Along the left edge of a drone's pod, where a large hatch opens its top, a stiffener must replace the missing skin and take the hatch's screws. Taking the opening's rear edge as zero, the pod's side runs straight from 324 mm forward to 291 mm aft; its 1.25 mm wall leans in 3° below the seam and curves in above it, and M4 screws enter square to the surface at 39, 169 and 304 mm forward, 9 mm above the seam. At 4 g the weight of the nose pulls on it lengthwise with about 400 N, each screw holds some 5 N and is undone often, and 40 are needed a year for outdoor use.

This is a long straight member with a constant section, so a sawn strip is enough. Spruce is light, stiff along its grain and easy to bond. The section is 28 mm high and 6 to 8 mm thick, about 200 mm², so 400 N gives only 2 MPa.

The outer face is bevelled to follow the pod's side across the seam. Its lower part is glued to the fixed shell and the upper part backs the hatch. The strip is 613 mm long and stays within the straight part of the side, so it needs no bending.

Wood threads would wear out under a hatch that is opened often. Three 5.5 mm holes therefore take self-tapping M4 inserts. The inner face is square to the screws, and the inserts go in from there. Tightening a screw then pulls its insert further into the wood instead of out of it.

The model, in build123d:

```python
"""Left longeron.

x points aft, y to the right and z up. The opening's rear edge lies at x = -71, the seam at z = 358 and the pod's middle at y = 0.
"""

import functools
import math
from build123d import *

BOND = 0.18  # glue line
WOOD_PILOT = 5.5
NOSE_X = -708
NOSE_Z = 278
NOSE_JOINT = -560
FULL_X = -395
TAPER_X = 220
POD_END = 297
BELLY_Z, SEAM_Z, TOP_Z, POD_HALF, END_HALF, POD_CORNER, POD_DRAFT = 236, 358, 447, 110, 100, 36, 3
POD_WALL = 1.25
LONGERON_FOOT, LONGERON_TOP, LONGERON_DEEP, HATCH_SCREWS_X, HATCH_SCREW_Z = 350, 378, 9.6, (-375, -240, -110), 367
CUT = Mode.SUBTRACT


def sin(a):
    return math.sin(math.radians(a))


def cos(a):
    return math.cos(math.radians(a))


def tan(a):
    return math.tan(math.radians(a))


def outline(runs):
    """A face inside a closed chain of runs: two points are a line, three an arc, four a Bezier curve."""
    kinds = {2: Edge.make_line, 3: Edge.make_three_point_arc, 4: Edge.make_bezier}
    return Face(Wire([kinds[len(run)](*run) for run in runs]))


def pod_station(x, inset=0):
    """Half width, belly, seam and top of the pod at x."""
    def swell(until, power):
        run = min((x - NOSE_X - inset) / (until - NOSE_X - inset), 1)
        return (1 - (1 - run) ** power) ** (1 / power)
    taper = (POD_HALF - END_HALF) * (max(x - TAPER_X, 0) / (POD_END - TAPER_X)) ** 2
    return ((POD_HALF - inset) * swell(FULL_X, 2) - taper, NOSE_Z - (NOSE_Z - BELLY_Z - inset) * swell(NOSE_JOINT - 5, 2),
            NOSE_Z + (SEAM_Z - NOSE_Z) * swell(NOSE_JOINT - 5, 1.5), NOSE_Z + (TOP_Z - NOSE_Z - inset) * swell(FULL_X, 1.9))


def hull(half, belly, seam, top, inset=0, side=0, skirt=0):
    """A section with flat belly, round bilges, drafted sides and an elliptic top; or only what lies above (side 1) or below the seam (-1)."""
    r = POD_CORNER * math.tanh(0.8 * (half + inset) / POD_CORNER) - inset if half > 20 else 0.7 * half
    flat = half - (seam - belly) * tan(POD_DRAFT) - r * tan(45 - POD_DRAFT / 2)
    bilge = [(flat + r * sin(a), belly + r - r * cos(a)) for a in (0, 45, 90 - POD_DRAFT)]
    lower = [bilge, [bilge[-1], (half, seam)]]
    upper = [[(half, seam), (half, seam + 0.55 * (top - seam)), (0.55 * half, top), (0, top)]]
    lip = (half + skirt * tan(POD_DRAFT), seam - side * skirt)
    right = {0: lower + upper, -1: lower + [[(half, seam), lip]] * bool(skirt), 1: [[lip, (half, seam)]] * bool(skirt) + upper}[side]
    left = [[(-y, z) for y, z in run[::-1]] for run in right[::-1]]
    roof = [[right[-1][-1], left[0][0]]] if side < 0 else []
    return outline(right + roof + left + [[left[-1][-1], right[0][0]]])


def pod_section(x, inset=0, **how):
    return Plane.YZ.offset(x) * hull(*pod_station(x, inset), inset, **how)


def dome_half(z, inset=0, x=0):
    """Half the pod's width at a height above the seam."""
    return pod_section(x, inset, side=1).intersect(Axis((x, 0, z), (0, 1, 0)))[0].length / 2


def on_side(x, z, side):
    """A place on the pod's flank, with its z pointing out."""
    if z < SEAM_Z:
        return Pos(x, side * (POD_HALF - (SEAM_Z - z) * tan(POD_DRAFT)), z) * Rot(-side * (90 + POD_DRAFT), 0, 0)
    normal = ((dome_half(z, x=x - 1) - dome_half(z, x=x + 1)) / 2, side, (dome_half(z - 1, x=x) - dome_half(z + 1, x=x)) / 2)
    return Plane((x, side * dome_half(z, x=x), z), x_dir=(1, -side * normal[0], 0), z_dir=normal).location


LONGERON_X0, LONGERON_X1 = FULL_X + 2, TAPER_X


@functools.cache
def longeron_section():
    """Bevelled to lie in the pod's side across the seam; its back is square to the hatch screws."""
    wall, back = POD_WALL + BOND, Plane(on_side(0, HATCH_SCREW_Z, 1) * Pos(0, 0, -LONGERON_DEEP))
    inner = [(back.origin.Y - (z - back.origin.Z) * back.z_dir.Z / back.z_dir.Y, z) for z in (LONGERON_FOOT, LONGERON_TOP)]
    outer = [(POD_HALF - wall - (SEAM_Z - LONGERON_FOOT) * tan(POD_DRAFT), LONGERON_FOOT)]
    outer += [(dome_half(z, wall), z) for z in (SEAM_Z + 2, HATCH_SCREW_Z + 2, LONGERON_TOP)]
    return [(round(y, 2), z) for y, z in (inner[0], *outer, inner[1])]


side = -1

with BuildPart() as longeron:
    with BuildSketch(Plane.YZ.offset(LONGERON_X0)):
        Polygon(*[(side * y, z) for y, z in longeron_section()][::side], align=None)
    extrude(amount=LONGERON_X1 - LONGERON_X0)
    with Locations(*[on_side(x, HATCH_SCREW_Z, side) for x in HATCH_SCREWS_X]):
        Cylinder(WOOD_PILOT / 2, 30, mode=CUT)

result = longeron.part
```
